Design the top of a glue robot's base, 640 wide and 540 deep. It closes the base and carries the covers over two table axes; the tables' weight goes elsewhere. Datum: middle of the front edge, y to the rear.

- Frame threads M4 below: x = ±301, y = 20, 185, 350, 515. Their screws must end flush.
- At x = ±125 a neck 20 wide sweeps from y = 33 to 459. The plate it stands on passes 7 below the deck's upper face.
- Belt wheels of 23 diameter at y = 44 and 452 on the same lines must be reachable from above.
- Bars 112 wide, lying across each axis line, are held by M4 screws at x = ±91 and ±159, y = 26 and 527.
- Sheet guards are held by M3 screws at x = ±80 and ±170, y = 56.5, 276.5 and 496.5.

Glue drips on it and gets wiped off. Yearly need: 200.

A flat sheet does this job, so I laser-cut it from 5 mm 5052, then drill, countersink and tap it in a jig. Five millimetres leaves 2 mm over the moving plates below and gives the M4 screws 1.25 diameters of thread, so no nuts are needed under the deck.

Each slot is 36 mm wide, although the neck needs only 20. The extra width lets the 23 mm belt wheels be reached from above. It runs from y = 18 to 474, which leaves 15 mm beyond the neck at both ends and takes in both wheels.

That leaves only 18 mm of sheet in front of each slot. The bars across the axis lines are screwed down 34 mm to either side of the slot's middle, so they bridge this weak place.

The eight rim screws are countersunk, so the surface wipes clean.

The model, in CadQuery:

```python
"""Deck."""

import cadquery as cq

CLEAR = {3: 3.4, 4: 4.5, 5: 5.5, 6: 6.6, 8: 9}
BASE_W, BASE_D = 640, 540
DECK_T = 5
FLANGE_HOLE_X, FLANGE_HOLE_YS = 19, (20, 185, 350, 515)
RIM_HOLES = [(s * (BASE_W / 2 - FLANGE_HOLE_X), y) for s in (-1, 1) for y in FLANGE_HOLE_YS]
Y_TRAVEL = 300
Y_CENTRES = 408
HOME, IDLER_END = 56, 44  # motor to the carriage's middle at home; idler to the bed's end
BLOCK_X = 39
BLOCK_L = 42
CARRIAGE_L = 2 * BLOCK_X + BLOCK_L
TABLE_X, Y_MOTOR = 125, Y_CENTRES + IDLER_END
SLOT_W = 36
STRIP_W = 112
STRIP_Y0 = 19
STRIP_Y1 = 534
STRIP_HOLE_X = 34
POST_L = 14
STRIP_HOLES = [(x, y) for x in (-STRIP_HOLE_X, STRIP_HOLE_X) for y in (STRIP_Y0 + POST_L / 2, STRIP_Y1 - POST_L / 2)]
GUARD_HOLE_X = 11
GUARD_Y = (STRIP_Y0 + STRIP_Y1) / 2
GUARD_HOLE_YS = (-220, 0, 220)

slots = (
    cq.Workplane("XY")
    .pushPoints([(s * TABLE_X, Y_MOTOR - HOME - Y_TRAVEL / 2) for s in (-1, 1)])
    .rect(SLOT_W, Y_TRAVEL + CARRIAGE_L + 36)  # belt, pulley and idler are reached through it once the strip is off
    .extrude(DECK_T)
    .edges("|Z")
    .fillet(5)
)

# A hole of a thread's major diameter is tapped through.
deck = (
    cq.Workplane("XY")
    .box(BASE_W, BASE_D, DECK_T, centered=(True, False, False))
    .edges("|Z")
    .fillet(1)
    .cut(slots)
    .faces(">Z")
    .workplane(origin=(0, 0, DECK_T))
    .pushPoints(RIM_HOLES)
    .cskHole(CLEAR[4], 2 * 1.12 * 4, 90)  # ISO 10642
    .pushPoints([(s * TABLE_X + x, y) for s in (-1, 1) for x, y in STRIP_HOLES])
    .hole(4)
    .pushPoints([(x + s * (STRIP_W / 2 - GUARD_HOLE_X), GUARD_Y + y) for x in (-TABLE_X, TABLE_X) for s in (-1, 1) for y in GUARD_HOLE_YS])
    .hole(3)
)

result = deck
```
